The drone's nose pulls off by hand. This part finishes the fuselage's foam end at that joint. Datum: joint face, centreline, at the widest line; z up.

- **Foam end:** a rounded section 166 mm wide, z −61.5 to +72.
- **Battery:** passes through, x ±38, z −44 to +26; the bay behind is 110 mm wide, z −51 to +36.
- **Nose:** two Ø3.5 pegs, 3.5 mm long, at z −56.5 and +61; two Ø6 hooks at x ±70.1, z 0.
- **Latches:** each hook is caught by a sprung slider 11 mm wide and 2.7 thick, which moves 1.5 mm sideways and has its button outside.
- **Connectors:** two 9-pin D-subs at x ±25, z +46, M3 holes 25 mm apart, shell 16.9 × 8.4 mm.
- **Pitot mast:** its 30 mm wide base crosses the top edge.

The nose weighs about 0.15 kg; 13 g makes 19 N. It stands in full sun. 600 a year.

Latch guides, connector seats and a rim in one thin piece call for injection moulding. ASA stands the sun and bonds to the foam.

The face is a 1.6 mm plate. A 1.4 mm rim reaches 6.5 mm back from the joint face, and 11 mm at the sides, where the latches bring in the hooks' load. Less the plate, it laps the foam by 4.9 and 9.4 mm. At the joint face it stands 0.5 mm proud of the skin. The fuselage grows toward the rear and the rim does not, so the rim's rear edge is 0.3 mm proud under the belly, about flush at the sides, and some 0.4 mm below the skin at the top.

The central window is 110 mm wide, as the bay is, so the battery meets no step at the sides. Four small windows beside it save weight.

Round each Ø6.6 hook hole, walls 3 mm deep guide the slider, and two bosses 20 mm apart take its cover's screws. The connectors sit in recessed pans, which keep their screw heads below the joint face. Peg holes are Ø3.8, loose enough to find by hand.

A notch in the rim clears the mast. Walls have 0.8° of draft.

CAD program (CadQuery, mm):

```python
"""Fuselage ring. The brief's datum lies at x 0, y 168, z 168 here; y points forward, and the ring reaches aft from the joint face."""

import math
import cadquery as cq

NOSE_JOINT = 168
JOINT_ROW = (NOSE_JOINT, 83, 106.5, 240, 168, 3, 4)
PLATE = 1.6
PROUD = 0.3
DRAFT = 0.8
RING_WIDTH = 6.5
RING_CHEEK = 11
RING_RIM = 1.4
PILOT = 1.7
SCREW_BOSS = 5
RING_PEGS, PEG = (111.5, 229), 3.5
RING_WINDOWS = [(59, 127, 73, 151), (59, 185, 73, 204)]  # lightening windows beside the bay: x and z of two corners
HOOK_HOLE = 6.6
LATCH_SUNK = 12.9
LATCH_TRAVEL = 1.5
LATCH_WALL = 3
LATCH_SCREWS = 20
SLIDER = (11, -4.3, 6.5, 2.7)  # width, foot, shoulder, thickness
STEM, BUTTON = 5, (7, 15.4, 17)  # button: width, underside, top
LATCH_SPRING = dict(wire=0.4, outer=2.8, active_coils=6, free_length=6.8, fitted_length=5.5)  # 3.5 N at rest, 6 N to let go
DSUB_E = (30.8, 25, 16.9)
DSUB_SHELL = 8.4
DSUB_SEAT = 3.5
DSUB_SUNK = DSUB_SEAT - PLATE
NOSE_PLUGS = (25, 214)
MAST_BASE = (30, 147, 180)
MAST_Z = 239.6
BATTERY_BAY = (55, -32, NOSE_JOINT + 1, 117, 204)
STRAP = (20, 1.2)


def tan(degrees):
    return math.tan(math.radians(degrees))


def profile(corners, grow=0):
    """A wire from corners (x, y, radius) in anticlockwise order, its edges moved outward by grow."""
    points, arcs = [cq.Vector(*c[:2]) for c in corners], []
    for k, (point, corner) in enumerate(zip(points, corners)):
        come = (point - points[k - 1]).normalized()
        go = (points[(k + 1) % len(points)] - point).normalized()
        turn = math.atan2(come.cross(go).z, come.dot(go))
        out = (come + go).normalized().cross(cq.Vector(0, 0, 1))
        point = point + out * (grow / math.cos(turn / 2))
        radius = max(corner[2] + grow * math.copysign(1, turn), 0) if len(corner) > 2 and corner[2] else 0
        leg = radius * abs(math.tan(turn / 2))
        rise = math.copysign(radius / math.cos(turn / 2) - radius, turn)
        arcs.append((point - come * leg, point - out * rise, point + go * leg))
    edges = []
    for before, (start, middle, end) in zip(arcs[-1:] + arcs, arcs):
        if (start - before[2]).Length > 1e-6:
            edges.append(cq.Edge.makeLine(before[2], start))
        if (end - start).Length > 1e-6:
            edges.append(cq.Edge.makeThreePointArc(start, middle, end))
    return cq.Wire.assembleEdges(edges)


def both(half):
    """A whole outline from its right half, listed from the rear forward."""
    return [*half, *((-x, *rest) for x, *rest in half[::-1])]


def oblong(x0, x1, y0, y1, radius=0):
    return [(x0, y0, radius), (x1, y0, radius), (x1, y1, radius), (x0, y1, radius)]


def prism(corners, level, depth, grow=0, draft=DRAFT):
    """An outline drawn out from a level in z; it narrows on its way."""
    near = profile(corners, grow).moved(cq.Location((0, 0, level)))
    far = profile(corners, grow - abs(depth) * tan(draft)).moved(cq.Location((0, 0, level + depth)))
    return cq.Workplane(obj=cq.Solid.makeLoft([near, far], True))


def hoop(grow, aft=0):
    """One section of the fuselage."""
    y, half, belly, back, mid, n_above, n_below = JOINT_ROW
    points = []
    for k in range(32):
        c, s = math.cos(math.radians(k * 11.25 - 146.25)), math.sin(math.radians(k * 11.25 - 146.25))
        n, high = (n_above, back - mid) if s > 0 else (n_below, mid - belly)
        reach = (abs(c) ** n + abs(s) ** n) ** (-1 / n)
        points.append(cq.Vector(reach * c * (half + grow), y - aft, mid + reach * s * (high + grow)))
    return cq.Wire.assembleEdges([cq.Edge.makeSpline(points, periodic=True, parameters=list(range(33)))])


def ring_shell():
    """The ring's plate and rim: its outside, less the room in it, within the zone that its rim covers."""
    depth = RING_CHEEK + 1
    lean = depth * tan(DRAFT)
    steps = [(-1, 90), (RING_WIDTH, 90), (RING_WIDTH, 132), (RING_CHEEK, 144), (RING_CHEEK, 194), (RING_WIDTH, 206), (RING_WIDTH, 260), (-1, 260)]
    zone = (
        cq.Workplane("YZ")
        .polyline([(NOSE_JOINT - y, z) for y, z in steps])
        .close()
        .extrude(100, both=True)
        .edges("|X")
        .edges(cq.selectors.BoxSelector((-1, 150, 130), (1, 165, 210)))
        .fillet(20)
    )
    outside = cq.Solid.makeLoft([hoop(PROUD + lean), hoop(PROUD, depth)], True)
    room = cq.Solid.makeLoft([hoop(PROUD - RING_RIM, PLATE), hoop(PROUD - RING_RIM + lean, depth + 1)], True)
    return cq.Workplane(obj=outside).intersect(zone).cut(cq.Workplane(obj=room))


def facing_aft(x, z, x_dir=(1, 0, 0), y=NOSE_JOINT):
    return cq.Location(cq.Plane((x, y, z), x_dir, (0, -1, 0)))


# right places, then left ones
NOSE_LATCH_AT = [facing_aft(hand * (JOINT_ROW[1] - LATCH_SUNK), JOINT_ROW[4], (0, 0, -hand)) for hand in (1, -1)]
NOSE_PLUG_AT = [facing_aft(hand * NOSE_PLUGS[0], NOSE_PLUGS[1]) for hand in (1, -1)]


def latch_seat(floor=0):
    """Guide walls and screw bosses for a slider, on the inside of a plate."""
    width, foot, shoulder, _ = SLIDER
    well, bed = LATCH_SPRING["outer"] / 2 + 0.2, foot - LATCH_SPRING["fitted_length"]
    half = [(well + 1.5, bed - 1.4, 1), (well + 1.5, foot - 3, 0.5), (width / 2 + 1.7, foot - 3, 1), (width / 2 + 1.7, shoulder + 1.5, 1)]
    bosses = cq.Workplane("XY").slot2D(LATCH_SCREWS + SCREW_BOSS, SCREW_BOSS).extrude(1)
    return (
        cq.Workplane(obj=profile(both(half)))
        .toPending()
        .extrude(1)
        .union(bosses)
        .faces("<Z")
        .wires()
        .toPending()
        .extrude(PLATE + LATCH_WALL - floor, combine=False, taper=DRAFT)
        .translate((0, 0, floor))
    )


def latch_way():
    """Room for the slider, its stem and its spring; holes for the hook and the cover's screws."""
    width, foot, shoulder, _ = SLIDER
    well, bed, low = LATCH_SPRING["outer"] / 2 + 0.2, foot - LATCH_SPRING["fitted_length"], foot - LATCH_TRAVEL
    half = [(well, bed), (well, low), (width / 2 + 0.2, low), (width / 2 + 0.2, shoulder), (STEM / 2 + 0.2, shoulder), (STEM / 2 + 0.2, BUTTON[2])]
    stem = oblong(-STEM / 2 - 0.3, STEM / 2 + 0.3, shoulder + 2, BUTTON[2])
    below = cq.Workplane("XY", origin=(0, 0, -4))
    return [
        prism(both(half), PLATE, LATCH_WALL + 0.1, draft=-DRAFT),
        prism(stem, PLATE + LATCH_WALL, 18, draft=-DRAFT),
        below.circle(HOOK_HOLE / 2).extrude(PLATE + 5),
        *(below.center(x, 0).circle(PILOT / 2).extrude(10) for x in (-LATCH_SCREWS / 2, LATCH_SCREWS / 2)),
    ]


def dsub_outline(size):
    """The recess in the joint's face that takes a connector's screws."""
    return oblong(-size[1] / 2 - 3.2, size[1] / 2 + 3.2, -DSUB_SHELL / 2 - 1.4, DSUB_SHELL / 2 + 1.4, 3)


def dsub_pan(size):
    return prism(dsub_outline(size), 1, DSUB_SEAT - 1, PLATE)


def dsub_holes(size):
    below = cq.Workplane("XY", origin=(0, 0, -1))
    return [
        prism(dsub_outline(size), DSUB_SUNK, -DSUB_SUNK - 1, draft=-DRAFT),
        below.rect(size[2] + 1.8, DSUB_SHELL + 1.8).extrude(DSUB_SEAT + 2).edges("|Z").fillet(2.5),
        *(below.center(x, 0).circle(3.4 / 2).extrude(DSUB_SEAT + 2) for x in (-size[1] / 2, size[1] / 2)),
    ]


def window(x0, z0, x1, z1):
    return (
        cq.Workplane("XZ", origin=(0, NOSE_JOINT + 3, 0))
        .center((x0 + x1) / 2, (z0 + z1) / 2)
        .rect(abs(x1 - x0), z1 - z0)
        .extrude(6)
        .edges("|Y")
        .fillet(6)
    )


def ring_cuts():
    """The ring is open for the battery and lightened beside it, and its rim is notched for the pitot mast."""
    bay, _, _, floor, roof = BATTERY_BAY
    half = MAST_BASE[0] / 2 + 0.2
    notch = prism(oblong(-half, half, MAST_Z - RING_RIM, 250), 0, RING_CHEEK, draft=-DRAFT)
    return [
        window(-bay, floor - STRAP[1] - 0.4, bay, roof),  # the pack passes through
        *(window(hand * x0, z0, hand * x1, z1) for x0, z0, x1, z1 in RING_WINDOWS for hand in (1, -1)),
        cq.Workplane(obj=notch.val().moved(facing_aft(0, 0, y=NOSE_JOINT + 1))),
    ]


def on_both(places, shapes):
    return [cq.Workplane(obj=shape.val().moved(place)) for place in places for shape in shapes]


peg_holes = (
    cq.Workplane("XZ", origin=(0, NOSE_JOINT + 1, 0))
    .pushPoints([(0, z) for z in RING_PEGS])
    .circle((PEG + 0.3) / 2)
    .extrude(PLATE + 2)
)

ring = ring_shell()
for piece in [*on_both(NOSE_LATCH_AT, [latch_seat(1)]), *on_both(NOSE_PLUG_AT, [dsub_pan(DSUB_E)])]:
    ring = ring.union(piece)
for piece in [*on_both(NOSE_LATCH_AT, latch_way()), *on_both(NOSE_PLUG_AT, dsub_holes(DSUB_E)), *ring_cuts(), peg_holes]:
    ring = ring.cut(piece)

result = ring
```
